A worm gearmotor raises a field robot's weeding roller. It needs a bracket to hold it behind a wooden post; one a year.

Datum: the motor shaft's axis, with x forward, y along the shaft toward the crank, z up.
- Motor: flat face at y = 22, three M5 threads on a 30 mm circle, one of them at x = 15. The 10 mm shaft passes through.
- Post: 48 mm deep and 38 wide, centred on y = 0, front face at x = 77. Two M5 bolts run through it at z = -12 and 18.
- Crank: its rear side is at y = 31.
- An M8 sensor, parallel to the shaft, sits at x = 8, z = -32.
- A jammed lift pushes up with 265 N at x = 31, y = 41.

The motor's face and the post's front are at right angles, so one bend joins them. I use 3 mm 5052, which folds at an inner radius of 3 mm without cracking. It is laser-cut, folded and painted.

The long leg lies on the motor's face and runs forward past the post. The 3 mm gap between the two leaves exactly the room that the bend needs at the post's corner. The short leg turns across the front, where the through bolts clamp it.

The leg is 48 mm high. A jammed lift acts 17.5 mm outside the sheet's middle and twists it with 4.6 N m: 3 × 4,600 / (48 × 3²) = 32 MPa. Bending in the sheet's own plane adds about 10 MPa. The short leg bears more: the push acts 47.5 mm behind its middle and twists it between bend and bolts with 12.6 N m: 3 × 12,600 / (48 × 3²) = 88 MPa. In the H32 temper, 5052 yields in shear at about 110 MPa, so the bracket holds, but with only a quarter in hand.

A tab below the motor holds the sensor in an 8.5 mm hole. At 3 mm, the sheet leaves 6 mm to the crank for screw heads and the sensor's nut.

The part in CadQuery (millimetres):

```python
"""Lift bracket."""

import cadquery as cq

CLEAR = {3: 3.4, 4: 4.5, 5: 5.5, 6: 6.6}  # ISO 273
SHEET = 3
POST_X = -438
POST_SIZE = (48, 38)
LIFT_AT = (-491, 502)
LIFT_FACE = 22
LIFT_BOLT_Z = (490, 520)
LIFT_SENSOR = (8, -32)
LIFT_MOTOR_SCREWS = (30, 3)  # pitch circle diameter, count

CENTRE = [(0, 0)]

POST_FRONT = POST_X + POST_SIZE[0] / 2
POST_FACE = POST_FRONT - LIFT_AT[0]

# The sheet, bent with an inner radius of one thickness
bracket = (
    cq.Workplane("XY", origin=(0, 0, -20.5))
    .polyline([
        (-18, LIFT_FACE),
        (POST_FACE, LIFT_FACE),
        (POST_FACE, -14),
        (POST_FACE + SHEET, -14),
        (POST_FACE + SHEET, LIFT_FACE + SHEET),
        (-18, LIFT_FACE + SHEET),
    ])
    .close()
    .extrude(48)
    .edges(cq.selectors.NearestToPointSelector((POST_FACE, LIFT_FACE, 3.5)))
    .fillet(SHEET)
    .edges(cq.selectors.NearestToPointSelector((POST_FACE + SHEET, LIFT_FACE + SHEET, 3.5)))
    .fillet(2 * SHEET)
)

lift_plane = cq.Workplane("XZ", origin=(0, LIFT_FACE, 0))
post_plane = cq.Workplane("YZ", origin=(POST_FACE + SHEET, 0, 0))

sensor_tab = (
    cq.Workplane("XZ", origin=(0, LIFT_FACE, 0))
    .center(LIFT_SENSOR[0], (LIFT_SENSOR[1] - 11) / 2)
    .rect(22, 11 - LIFT_SENSOR[1])
    .extrude(-SHEET)
    .edges("|Y")
    .fillet(5)
)

result = (
    bracket.union(sensor_tab)
    .copyWorkplane(lift_plane)
    .pushPoints([LIFT_SENSOR])
    .hole(8.5, SHEET)
    .copyWorkplane(lift_plane)
    .pushPoints(CENTRE)
    .hole(14, SHEET)
    .copyWorkplane(lift_plane)
    .polarArray(LIFT_MOTOR_SCREWS[0] / 2, 0, 360, LIFT_MOTOR_SCREWS[1])
    .hole(CLEAR[5], SHEET)
    .copyWorkplane(post_plane)
    .pushPoints([(0, z - LIFT_AT[1]) for z in LIFT_BOLT_Z])
    .hole(CLEAR[5], SHEET)
)
```
